The scoop of a toy robot hangs between the frame's two sides on a pair of pins. Take the inner face of one side as datum.

Outward are two plates, 6.5 mm each, which the pin must lock together. Their 8.0 mm holes are recessed 10.2 x 1.8 mm at both mouths.

Inward, after a gap of 8.7 mm, comes the scoop's hinge block. Its hole is 8.0 mm, with the same recess at the mouth, and opens into a free space 4.5 mm in. The scoop turns 13.5 degrees on the pin, by hand or over a bump.

The pin must also stop the frame's sides from spreading, so it has to hold the block endways. Across the hinge expect 20 N when a child presses on the scoop. It is fitted and removed by hand. 200,000 a year.

Locking two plates, turning in a third piece and tying them together can be one part with a peg at each end of a head. It is acetal, for the snaps and for the dry hinge.

The long end goes through both plates and stops 0.1 mm short of the outer face. It has a pair of barbs for each plate, the smaller ones near the head, where the split arms are stiff.

The head is 8.5 mm long and sets the gap to the hinge block, with 0.2 mm of play.

The short end is 7.8 mm round in an 8.0 mm hole, so the scoop turns freely on it. Its barbs spring out in the free space behind the hole and hold the block endways. A tapered window makes these short arms flexible enough to push in by hand. About 11 mm² is left at their foot, so 20 N gives a shear of under 2 MPa. Bending counts for far more: when the load comes across the split, one arm takes it all, on a section modulus of 0.93 mm³ just above its foot. In the middle of the block's 8.0 mm bore the load has a lever of 2.85 mm and gives 61 MPa, close to acetal's yield at about 65 MPa. But as the arm gives, the load moves to the end of the bore near the head. There the lever is 1.5 mm and the stress 32 MPa, so the arm bears the 20 N with a factor of two.

All barbs are ramped at the back, so the hinge comes apart again.

The model, in build123d:

```python
"""Hinge pin. The origin is the middle of its head, and the long end points along +z; the inner face of the frame's side is at z = 4.25.
Catches in both plates of the side, where its tip shows. The scoop snaps onto its short end and turns there, and so ties the frame's sides together."""

from functools import cache
from math import radians, tan
from build123d import *

PITCH = 15
THICK = 6.5  # beams and plates
HEAD = PITCH - THICK  # a pin's head and a plate make up one pitch
RIB_DRAFT = 0.6
EDGE_R = 0.4
HOLE_D = 8
RECESS_DEEP = 1.8
POCKET_R = 0.5
LAND_END = THICK - RECESS_DEEP  # where a barb finds its hold
PEG_D, PEG_BORE, PEG_SPLIT = 7.8, 5.6, 2.8
PEG_TIP_D = 7.4
PEG_SHORT = 0.1
PEG_ROOT = 0.3
PEG_WINDOW, PEG_WINDOW_R, PEG_FOOT_R = (4.8, 5.8), 0.8, 1
BARB_RAMP, BARB_LAND = 40, 0.15  # the back of a barb is a ramp too, so that the hinge comes apart again
PEG_BARBS, PIN_BARBS = (0.3,), (0.15, 0.45)  # reach over the hole's edge, for each plate
FLANGE_AF = 12.2
FLANGE = 1.5
WAIST_AF = 9
X, Y, Z = Vector(1, 0, 0), Vector(0, 1, 0), Vector(0, 0, 1)
UP = (Align.CENTER, Align.CENTER, Align.MIN)


def span(x0, x1, y0, y1):
    """A rectangle between two pairs of coordinates."""
    return Pos((x0 + x1) / 2, (y0 + y1) / 2) * Face.make_rect(abs(x1 - x0), abs(y1 - y0))


def turned(*profile):
    """A solid of revolution about z from (radius, z) points."""
    with BuildPart() as part:
        with BuildSketch(Plane.XZ):
            Polygon(*profile, align=None)
        revolve(axis=Axis.Z)
    return part.part


def taper_pin(d, z0, z1, angle=RIB_DRAFT):
    """A boss or core pin: d across at z0, and wider toward z1 by its draft."""
    return turned((0, z0), (d / 2, z0), (d / 2 + abs(z1 - z0) * tan(radians(angle)), z1), (0, z1))


def tapered(face, reach, angle):
    """The face drawn out by the vector reach, with draft: it narrows on the way, or widens if the angle is negative."""
    face = face.face()
    with BuildPart() as part:
        extrude(face, amount=reach.length, dir=reach.normalized())
        sides = part.faces().filter_by(lambda f: abs(f.normal_at().dot(reach.normalized())) < 0.1)
        draft(sides, Plane(face.center(), z_dir=reach), angle)
    return part.part


def barb(reach, catch, crest, end, lead_in):
    """One arm's barb: the peg's own round moved out along +x and back, so that its whole edge enters the hole at once."""
    out = reach + (HOLE_D - PEG_D) / 2
    with BuildPart() as part:
        for x, z in ((0, catch), (out, crest), (out, crest + BARB_LAND), (-lead_in, end)):
            with BuildSketch(Plane((x, 0, z), x_dir=-X)):
                Circle(PEG_D / 2)
        loft(ruled=True)
        split(bisect_by=Plane.YZ.offset(PEG_SPLIT / 4))
    return part.part


@cache
def peg(barbs=PEG_BARBS, window=PEG_WINDOW):
    """A split peg along +z. Its barbs point along x, and a pair of them catches in the far recess of each hole."""
    tip, start = len(barbs) * THICK - PEG_SHORT, -PEG_ROOT
    # All ramps are as long as the tip's, so the barb on the stiff part of a long arm has a flatter one
    ramp = (barbs[-1] + (HOLE_D - PEG_D) / 2) / tan(radians(BARB_RAMP))
    with BuildPart() as part:
        for k, reach in enumerate(barbs):
            catch, end = k * THICK + LAND_END, (k + 1) * THICK - PEG_SHORT
            with Locations((0, 0, start)):
                Cylinder(PEG_D / 2, catch - start, rotation=(0, 0, 90), align=UP)
            with PolarLocations(0, 2):
                add(barb(reach, catch, catch + ramp, end, (PEG_D - PEG_TIP_D) / 2 if end == tip else 0))
            start = end
        if window:
            with BuildSketch(Plane.XZ), Locations((0, -PEG_ROOT)):
                Rectangle(PEG_D / 2 + PEG_FOOT_R, PEG_FOOT_R, align=Align.MIN)
                with Locations((PEG_D / 2 + PEG_FOOT_R, PEG_FOOT_R)):
                    Circle(PEG_FOOT_R, mode=Mode.SUBTRACT)
            revolve(axis=Axis.Z)
        with BuildSketch(Plane.XZ) as split_outline:
            if window:
                foot, top, high = window[0] / 2, window[1] / 2, LAND_END - EDGE_R
                Polygon((-foot, 0), (foot, 0), (top, high), (-top, high), align=None)
                fillet(split_outline.vertices(), PEG_WINDOW_R)
            RectangleRounded(PEG_SPLIT, 2 * tip, POCKET_R, align=(Align.CENTER, Align.MIN))
        extrude(amount=PEG_D, both=True, mode=Mode.SUBTRACT)
    return part.part


@cache
def spool():
    """A pin's head: two hexagon flanges and a waist, from z = 0 down."""
    with BuildPart() as part:
        for z in (0, FLANGE - HEAD):
            add(tapered(Plane.XZ * span(-FLANGE_AF, FLANGE_AF, z, z - FLANGE), Y * FLANGE_AF / 2, RIB_DRAFT))
        mirror(about=Plane.XZ)
        with BuildSketch():
            RegularPolygon(FLANGE_AF / 2, 6, major_radius=False)
        extrude(amount=-HEAD, mode=Mode.INTERSECT)
        with BuildSketch(Plane.XY.offset(-FLANGE / 2)):
            RegularPolygon(WAIST_AF / 2, 6, major_radius=False)
        extrude(amount=FLANGE - HEAD)
    return part.part


def peg_bore(z0, z1, mouth=PEG_BORE):
    """The hollow of a peg, which widens from z0 to its mouth at z1."""
    return taper_pin(mouth - 2 * abs(z1 - z0) * tan(radians(RIB_DRAFT)), z0, z1)


upper = peg(PIN_BARBS, window=None)
lower = peg()
upper_long = 2 * THICK

with BuildPart() as part:
    with Locations((0, 0, HEAD / 2)):
        add(spool())
    for way, end, long in ((1, upper, upper_long), (-1, lower, THICK)):
        with Locations(Plane(way * HEAD / 2 * Z, x_dir=X, z_dir=way * Z)):
            add(end)
        add(peg_bore(0, way * (HEAD / 2 + long)), mode=Mode.SUBTRACT)

result = part.part
```
